Epoxy is poured into this part round a 220 V transformer, after which it remains as the transformer's outer insulation and hangs below a circuit board, with its rim against the board's underside. Measured down from that underside, a core of 30 x 25 mm in plan lies between 6 and 22 mm, a bobbin of 19.8 x 14.8 mm through its middle reaches 26.9 mm, and the next board is at 30.2 mm; core and bobbin have only 0.15 mm of play between them, so both need support at their own height. The pour is made under vacuum with the open side up, anything that encloses mains parts must be V-0, and production is 50,000 a year.

This is a mould for the resin that stays on the product, so it has to be tight, thin and flame-rated. Glass-filled PBT, V-0, stays stiff in a thin wall and is injection moulded.

- **Two support heights:** the bobbin stands on the floor. The core ends 4.9 mm higher, so four ribs of that height carry its corners. Without them the core would hang on the bobbin's bore.
- **Inside, 30.3 x 25.3 mm at the floor:** this leaves about 0.2 mm round the core where it rests on the ribs. Half a degree of draft widens it to about 30.8 x 25.8 mm at the rim, which releases the mould's core and gives the resin a way down.
- **Walls and floor, 0.9 mm:** the cup is 27.8 mm deep overall and stays 2.4 mm clear of the next board.

A sprue in the middle of the floor feeds all four walls evenly. The rim is flat and open, so the part needs no slides.

CAD program (FreeCAD, mm):

```python
"""Transformer cup. The origin is the core's middle, 14 mm below the board's underside, and Z points down: the rim is at Z = -14."""

import math
import FreeCAD as App
import Part
from FreeCAD import Vector

DRAFT = 0.5
CORE = 30
STACK = 16
CORE_UP = 14
LEG = CORE / 6
CORE_WINDOW = CORE / 2
BOBBIN_PLAY = 0.15
BOBBIN_WALL = 0.9
TUBE_H = STACK + 2 * (BOBBIN_PLAY + BOBBIN_WALL)
BUILD, MARGIN = 2.55, 1.3  # height of the windings on the bobbin's tube, and how far the bobbin's ends stand above them
CHEEK_TOP = TUBE_H / 2 + BUILD + MARGIN
POT_WALL = 0.9
POT_PLAY = 0.15


def rectangle(length, width, z):
    x, y = length / 2, width / 2
    return Part.makePolygon([Vector(-x, -y, z), Vector(x, -y, z), Vector(x, y, z), Vector(-x, y, z), Vector(-x, -y, z)])


def rounded_rectangle(length, width, radius, z):
    x, y = length / 2 - radius, width / 2 - radius
    corners = [(x, y, 0), (-x, y, 90), (-x, -y, 180), (x, -y, 270)]
    arcs = [Part.makeCircle(radius, Vector(cx, cy, z), Vector(0, 0, 1), a, a + 90) for cx, cy, a in corners]
    edges = []
    for arc, following in zip(arcs, arcs[1:] + arcs[:1]):
        edges += [arc, Part.makeLine(arc.Vertexes[-1].Point, following.Vertexes[0].Point)]
    return Part.Wire(edges)


def drafted_block(length, width, radius, z, end):
    """A rounded block that widens by the draft from z to end."""
    grow = abs(end - z) * math.tan(math.radians(DRAFT))
    return Part.makeLoft([
        rounded_rectangle(length, width, radius, z),
        rounded_rectangle(length + 2 * grow, width + 2 * grow, radius + grow, end),
    ], True, True)


def pot_room(top=-CORE_UP):
    """The inside of the cup, from the floor that the bobbin stands on. Two ribs at each end carry the core."""
    room = drafted_block(CORE + 2 * POT_PLAY, CORE_WINDOW + 2 * (LEG + POT_PLAY), 0.3, CHEEK_TOP, top)
    grow = (CHEEK_TOP - STACK / 2) * math.tan(math.radians(DRAFT))
    rib = Part.makeLoft([
        rectangle(3, POT_WALL, STACK / 2),
        rectangle(3 + 2 * grow, POT_WALL + 2 * grow, CHEEK_TOP),
    ], True, True)
    x, y = (CORE - 2) / 2, (CORE_WINDOW + LEG) / 2
    return room.cut([rib.translated(Vector(i * x, j * y, 0)) for i in (-1, 1) for j in (-1, 1)])


cup = drafted_block(
    CORE + 2 * (POT_PLAY + POT_WALL),
    CORE_WINDOW + 2 * (LEG + POT_PLAY + POT_WALL),
    0.3 + POT_WALL,
    CHEEK_TOP + POT_WALL,
    -CORE_UP,
)
cup = cup.cut(pot_room())

result = cup
Part.show(result)
```
